Two slotted optical sensors, one high and one low, end the travel of a cassette elevator's carriage. One flag on the carriage must work both. Datum: the carriage's front face, the level of its two M3 threads, and the upright plane through the middle of both sensors' 5 mm gaps.

- The threads lie 10.5 and 21 mm right of the plane.
- Upper sensor: gap 21 to 30 mm in front of the face. At the upper stop its beam is 3.3 mm above the threads; it must be cut 3 mm before that stop. Its holder is then 8.5 mm above the threads.
- Lower sensor: gap 3.5 to 12.5 mm in front. At the lower stop its beam is 4.3 mm below the threads; it must be cut 2.7 mm before. Its body reaches 21.5 mm in front, with its top 1.1 mm below the threads.
- Speed 20 mm/s; cleanroom air.
- 200 a year.

Both gaps share one plane, so a single sheet standing in it can serve both sensors. I laser cut it from 0.76 mm stainless 304 and bend it once, which gives a tab for the two screws. The sheet has 2.1 mm on each side in the gaps.

- For the upper sensor a blade reaches 29 mm forward, 1 mm short of the gap's end. Its top edge is 3.3 + 3 = 6.3 mm above the screws, so it cuts the beam 3 mm before the stop.
- For the lower sensor a vane hangs to 4.3 + 2.7 = 7 mm below the screws. It ends 11 mm from the carriage, 1.5 mm short of that gap's end.
- The blade is only 5.3 mm high. Its lower edge then passes 2.2 mm above the lower sensor's body at the bottom of the travel; a blade as deep as the vane would hit it.
- The tab runs to the right, which puts the screw heads beside the lower sensor's fork.

The part in FreeCAD (millimetres):

```python
"""Lift flag. The blade reaches toward -y into the upper sensor; the vane below it dips into the lower sensor."""

import FreeCAD as App
import Part
from FreeCAD import Vector

REAR = Vector(0, 1, 0)
SHEET_THIN = 0.76
VANE_W = 8
FORK_T = 6.35
LIFT_FLAG_X = 17
LIFT_FLAG_Z = 441.5
LIFT_FLAG_W = 27
LIFT_BLADE_L, LIFT_BLADE_H, LIFT_VANE_Y, LIFT_VANE_DROP, LIFT_FLAG_HOLE = 29, 5.3, (-11, -3.5), 7, 3.2
LIFT_FLAG_SCREWS = [(27.5, LIFT_FLAG_Z), (38, LIFT_FLAG_Z)]
SENSOR_BAR_Z = 448
LIFT_OVER = 3
LIFT_BLADE_TOP = SENSOR_BAR_Z - FORK_T / 2 + LIFT_OVER - LIFT_FLAG_Z


def block(xs, ys, zs):
    return Part.makeBox(xs[1] - xs[0], ys[1] - ys[0], zs[1] - zs[0], Vector(xs[0], ys[0], zs[0]))


def about(size, middle=0):
    return middle - size / 2, middle + size / 2


def holes(points, way, d, depth):
    return [Part.makeCylinder(d / 2, depth, at, way * -1) for at in points]


def edges_at(part, axis, *points):
    """The edges along an axis that pass through the given points."""
    return [
        e for e in part.Edges
        if isinstance(e.Curve, Part.Line)
        and e.tangentAt(e.FirstParameter).cross(axis).Length < 1e-6
        and any((e.CenterOfMass - p).cross(axis).Length < 0.01 for p in points)
    ]


def bend(part, axis, inside, outside, thickness):
    """Rounds a corner of sheet to an inside radius of one thickness."""
    part = part.makeFillet(thickness, edges_at(part, axis, *inside))
    return part.makeFillet(2 * thickness, edges_at(part, axis, *outside))


outside, inside = about(SHEET_THIN)
flag = block((outside, LIFT_FLAG_W), (-SHEET_THIN, 0), about(VANE_W))
flag = flag.fuse(block((outside, inside), (LIFT_VANE_Y[0], 0), about(VANE_W))).removeSplitter()
flag = bend(flag, Vector(0, 0, 1), [Vector(inside, -SHEET_THIN, 0)], [Vector(outside, 0, 0)], SHEET_THIN)
flag = flag.multiFuse([
    block((outside, inside), LIFT_VANE_Y, (-LIFT_VANE_DROP, 0)),
    block((outside, inside), (-LIFT_BLADE_L, LIFT_VANE_Y[1]), (LIFT_BLADE_TOP - LIFT_BLADE_H, LIFT_BLADE_TOP)),
]).removeSplitter()
flag = flag.cut(holes([Vector(x - LIFT_FLAG_X, 0, 0) for x, z in LIFT_FLAG_SCREWS], REAR, LIFT_FLAG_HOLE, SHEET_THIN))

result = flag
Part.show(result)
```
